- Closes the battery hatch in the underside of a delivery robot and carries the battery.
- Datum: the middle of the hatch, on the underside of the tray. The tray is steel, 4.76 mm thick, with four M4 threads for this part at 50 x 270 about the datum; the hatch is 126 x 248 with corners of radius 6.
- The battery weighs 6.2 kg and measures 122 x 244 x 150. It stands on two foam pads on this part, each 100 wide and 60 long, with their middles 60 either side of the datum along the hatch, and drops out through the hatch when this part is off.
- Load: 61 N at rest, three times that over sills.
- The floor is 43 mm below the tray; keep most of that free.
- A technician removes it from below with hand tools.
- Wet floors and dust. 1,000 a year.

A flat sheet is the thinnest lid for the hatch, and it needs no tooling: laser-cut S235, 3.04 mm thick, tumbled and powder coated against wet floors.

It measures 144 x 286, so it overlaps the hatch by 9 at the sides and 19 at the ends. The ends are wider because the four M4 screws sit there, at 50 x 270, clear of the opening.

The screw rows are 270 apart, and of the 183 N each pad brings 92 N, 75 from the nearer row, which gives 6.9 N m. On a section of 144 x 3.04 that is 31 MPa, and at rest the plate sags about 0.3 mm. Aluminium of the same thickness would sag three times as much. The sheet takes 3 of the 43 mm of ground clearance. Corners of radius 10 leave nothing sharp for the technician's hands.

The model, in build123d:

```python
"""Battery plate. z = 0 is its underside, 3.04 below the underside of the tray."""

import math
from build123d import *

THIN_PLATE = 3.04
CLEAR = {3: 3.4, 4: 4.5, 5: 5.5, 6: 6.6}  # clearance holes by thread
SIDES = (-1, 1)  # right, left
BATTERY_PLATE, BATTERY_SCREWS = (144, 286), (50, 270)
FAR = 1200


def tan(degrees):
    return math.tan(math.radians(degrees))


def grid(x, y, pitch):
    """Four points about x, y."""
    return [(x + i * pitch[0] / 2, y + j * pitch[1] / 2) for i in SIDES for j in SIDES]


def peg(at, way, length, d, draft=0):
    """A boss or pin that starts at d across and widens by its draft."""
    where = Plane(at, z_dir=way)
    return Solid.make_cone(d / 2, d / 2 + length * tan(draft), length, where) if draft else Solid.make_cylinder(d / 2, length, where)


def drill(points, d):
    """Upright through holes in the piece that is being built."""
    add([peg((x, y, -FAR), (0, 0, 1), 2 * FAR, d) for x, y in points], mode=Mode.SUBTRACT)


with BuildPart() as plate:
    with BuildSketch():
        RectangleRounded(*BATTERY_PLATE, 10)
    extrude(amount=THIN_PLATE)
    drill(grid(0, 0, BATTERY_SCREWS), CLEAR[4])

result = plate.part
```
